This piece joins a hanging robot arm to its beam. Heights run from the beam's face toward the arm. The beam offers M20 threads on a 330 mm square and 10 mm dowels 118 mm forward, 170 mm to either side. At 130 mm a reducer's fixed carrier, 160 mm across, needs a seat and twelve M12 screws on 128 mm; a 70 mm cable tube passes through its middle, and the tube's collar, 84 mm across and 4 mm thick, lies between the carrier and this piece. From 135 mm up, a 199 mm case turns round the carrier; it widens to 250 mm at 155 mm, a 272 mm boss follows at 180 mm, and the turret covers everything from about 190 mm. Behind, plugs need a closed room whose 184 × 150 mm lid stands 380 mm from the axis, its middle at 98 mm; the beam's face reaches as far back and closes the room on that side. A stop bush on an M16 screw sits 240 mm behind the axis at 182 mm and takes 7.5 kN. To set the joint's zero, a 6 mm pin comes through the turret into a hole in this piece, 178 mm from the axis and 225° from forward, anticlockwise as seen from the arm. The joint tilts with 2,450 N m and turns with 1,800 N m at peak. 100 a year.

A ring, a web, a square flange and a box in one piece ask for a casting. I choose ductile iron for stiffness, sand cast over a core, with 1.5° of draft on the ring.

The ring is 412 mm across and 190 mm high, with walls of about 11 mm. The carrier sits in a 3 mm deep recess on a web that is 26 mm thick under it, 24 mm under the screws' heads, and 12 mm thick further out to the ring. The base is open toward the beam, so the twelve screws go in from that side. At 1,800 N m each takes 1,800 / 0.064 / 12 = 2.3 kN sideways.

The flange is 376 mm square and 32 mm thick, 30 mm under the screws' heads. The ring's wall is hollowed by 4 mm behind each M20 screw; about 7 mm is left there. The web's bore holds the cable tube, with a groove for an O-ring. The plug room is cast on behind, and its roof carries the stop's boss. Machined faces have 3 mm of stock and spot faces 2 mm; the lid's face, which has draft, has 2 to 5.5 mm.

The model, in CadQuery:

```python
"""Arm base."""

import math
import cadquery as cq

CLEAR = {3: 3.4, 4: 4.5, 5: 5.5, 6: 6.6, 8: 9, 10: 11, 12: 13.5, 16: 17.5, 20: 22}  # ISO 273 medium
SINK = {4: 8, 5: 10, 6: 11, 8: 15, 10: 18, 12: 20, 16: 26, 20: 34}  # counterbores and spot faces
DRAFT = 1.5  # on sand castings
STOCK = 3  # left on cast faces that are machined
LEAD_IN = 0.5  # chamfer at the mouth of a fit
BASE_BOLTS = 330
BASE_DOWELS = (118, 170)
J1_REDUCER = {"out_d": 160, "out_pcd": 128, "out_screw": 12, "out_count": 12}
FIT = 0.04
BASE_R, BASE_H, BASE_WALL, BASE_HALF, BASE_FLANGE, BASE_BOX = 206, 190, 11, 188, 30, (380, 106, 184)
FLUTE_R, FLUTE_DEPTH = 100, 4  # the base's wall is hollowed behind each of its bolts
CARRIER_Z, CARRIER_GRIP, J1_TUBE, TUBE_SEAT = 130, 24, (70, 62, 84), 4.1
BASE_WINDOW, BASE_LID, BASE_LID_Z = (130, 100), (184, 150, 4), 98
J1_STOP_X = -240
RECESS = 3
J1_STOP = (16, 32, 40, 30, 16)
TUBE_RING = (70, 2, 75.4, 1.5)
J1_ZERO = (6, 178, 225)
J1_ZERO_TOP = BASE_H - 5
LID_PLANE = cq.Plane(origin=(-BASE_BOX[0], 0, BASE_LID_Z), xDir=(0, -1, 0), normal=(-1, 0, 0))


def polar(r, angle):
    return r * math.cos(math.radians(angle)), r * math.sin(math.radians(angle))


def level(z):
    return cq.Workplane("XY", origin=(0, 0, z))


def oblong(x0, x1, y0, y1, r):
    return cq.Sketch().push([((x0 + x1) / 2, (y0 + y1) / 2)]).rect(x1 - x0, y1 - y0).reset().vertices().fillet(r)


def turned(profile):
    """The solid of revolution of profile [(radius, z), ...] about z."""
    return cq.Workplane("XZ").polyline(profile).close().revolve(360, (0, 0, 0), (0, 1, 0))


def rounded(body, rim, r):
    """Rounds the circular edge of radius rim."""
    return body.edges("%CIRCLE").filter(lambda e: abs(e.radius() - rim) < 0.01).fillet(r)


def tapered(sketch, height, edge, draft=DRAFT):
    """The sketch drawn up along z with draft, its far edge rounded."""
    return level(-STOCK).placeSketch(sketch).extrude(height, taper=draft).faces(">Z").edges().fillet(edge)


def reamed(d, depth):
    """A blind reamed hole, down from the origin."""
    r, pilot, end = d / 2, d / 2 - 0.1, -depth - 3
    return turned([(0, 0), (r, 0), (r, -depth), (pilot, -depth), (pilot, end), (0, end - pilot * math.tan(math.radians(20)))])


# base_outside
outside = tapered(cq.Sketch().circle(BASE_R), BASE_H + STOCK, 4)
flutes = (
    level(-STOCK)
    .polarArray(BASE_R + FLUTE_R - FLUTE_DEPTH, 45, 360, 4)
    .circle(FLUTE_R)
    .extrude(BASE_H + STOCK, taper=-DRAFT)
)
recess = turned([
    (0, CARRIER_Z + RECESS + STOCK), (92, CARRIER_Z + RECESS + STOCK), (95, CARRIER_Z - 8),
    (186, CARRIER_Z - 8), (190, BASE_H), (0, BASE_H),
])
recess = rounded(rounded(recess, 95, 4), 186, 6)
zero_boss = (
    level(CARRIER_Z - 10)
    .pushPoints([polar(J1_ZERO[1] + 3, J1_ZERO[2])])
    .slot2D(28, 22, J1_ZERO[2])
    .extrude(J1_ZERO_TOP - CARRIER_Z + 10, taper=DRAFT)
)
outside = (
    outside.cut(flutes)
    .union(tapered(oblong(-BASE_HALF, BASE_HALF, -BASE_HALF, BASE_HALF, 22), BASE_FLANGE + STOCK + 2, 2))
    .union(tapered(oblong(-BASE_BOX[0] - 5.5, 0, -BASE_BOX[1], BASE_BOX[1], 14), BASE_BOX[2] + STOCK, 6, 1.1))
    .cut(recess)
    .union(zero_boss)
)

# base_casting
inner, deck = BASE_R - BASE_WALL, CARRIER_Z - CARRIER_GRIP - 2
drum = turned([
    (0, -STOCK), (inner - 8, -STOCK), (inner - 8, 24), (inner - 1, 36), (inner - 3, deck + 6),
    (100, deck + 6), (90, deck), (33, deck), (33, CARRIER_Z + RECESS + STOCK), (0, CARRIER_Z + RECESS + STOCK),
])
room = (
    tapered(oblong(12 - BASE_BOX[0], -100, BASE_WALL - BASE_BOX[1], BASE_BOX[1] - BASE_WALL, 8), BASE_BOX[2] - BASE_WALL + STOCK, 5)
    .cut(level(deck + 4).circle(BASE_R - 3).extrude(BASE_H - deck - 4))
    .cut(level(BASE_BOX[2] - 26).center(J1_STOP_X + 5, 0).circle(24).extrude(BASE_H - BASE_BOX[2] + 26))
    .union(rounded(drum, inner - 3, 6))
    .union(cq.Workplane(LID_PLANE).box(BASE_WINDOW[0], BASE_WINDOW[1], 40).edges("|X").fillet(15))
)
base = outside.cut(room)

# the underside, its bolts and dowels
base = (
    base.cut(
        cq.Workplane()
        .box(BASE_BOX[0] + BASE_R + 12, 2 * BASE_R + 4, STOCK, centered=False)
        .translate((-BASE_BOX[0] - 10, -BASE_R - 2, -STOCK))
    )
    .cut(level(0).rarray(BASE_BOLTS, BASE_BOLTS, 2, 2).circle(CLEAR[20] / 2).extrude(BASE_FLANGE + 2))
    .cut(level(BASE_FLANGE).rarray(BASE_BOLTS, BASE_BOLTS, 2, 2).circle(SINK[20] / 2).extrude(STOCK))
)
dowel = reamed(10.02, 20).rotate((0, 0, 0), (1, 0, 0), 180)
for y in (-BASE_DOWELS[1], BASE_DOWELS[1]):
    base = base.cut(dowel.translate((BASE_DOWELS[0], y, 0)))

# the seat of the reducer's output and of the tube
face_z = CARRIER_Z + RECESS
out_r = (J1_REDUCER["out_d"] + FIT) / 2
seat_r, seat_z = (J1_TUBE[2] + 0.2) / 2, CARRIER_Z - TUBE_SEAT
ring_r, ring_z = TUBE_RING[2] / 2, seat_z - TUBE_RING[3]
tube_r = J1_TUBE[0] / 2
base = base.cut(turned([
    (0, face_z + STOCK), (96, face_z + STOCK), (96, face_z),
    (out_r + LEAD_IN, face_z), (out_r, face_z - LEAD_IN), (out_r, CARRIER_Z),
    (seat_r, CARRIER_Z), (seat_r, seat_z),
    (ring_r, seat_z), (ring_r, ring_z),
    (tube_r + LEAD_IN, ring_z), (tube_r, ring_z - LEAD_IN), (tube_r, ring_z - CARRIER_GRIP), (0, ring_z - CARRIER_GRIP),
]))
output_spots = [
    polar(J1_REDUCER["out_pcd"] / 2, (180 + 360 * k) / J1_REDUCER["out_count"]) for k in range(J1_REDUCER["out_count"])
]
screw = J1_REDUCER["out_screw"]
base = (
    base.cut(level(CARRIER_Z - CARRIER_GRIP - STOCK).pushPoints(output_spots).circle(SINK[screw] / 2 + 1).extrude(STOCK))
    .cut(level(CARRIER_Z - CARRIER_GRIP).pushPoints(output_spots).circle(CLEAR[screw] / 2).extrude(CARRIER_GRIP))
)

# the stop
base = (
    base.cut(level(BASE_BOX[2] - 2).center(J1_STOP_X, 0).circle(J1_STOP[2] / 2 + 1).extrude(STOCK))
    .cut(level(BASE_BOX[2] - 2).center(J1_STOP_X, 0).circle(J1_STOP[0] / 2).extrude(-24))
)

# the lid's face and threads
base = (
    base.cut(
        cq.Workplane()
        .box(10, 2 * BASE_BOX[1] + 4, BASE_BOX[2] + 4, centered=False)
        .translate((-BASE_BOX[0] - 10, -BASE_BOX[1] - 2, -2))
    )
    .cut(cq.Workplane(LID_PLANE).rarray(BASE_LID[0] - 24, BASE_LID[1] - 24, 2, 2).circle(3).extrude(-17))
)

# the zero pin hole
base = base.cut(reamed(J1_ZERO[0], 12).translate((*polar(J1_ZERO[1], J1_ZERO[2]), J1_ZERO_TOP)))

result = base
```
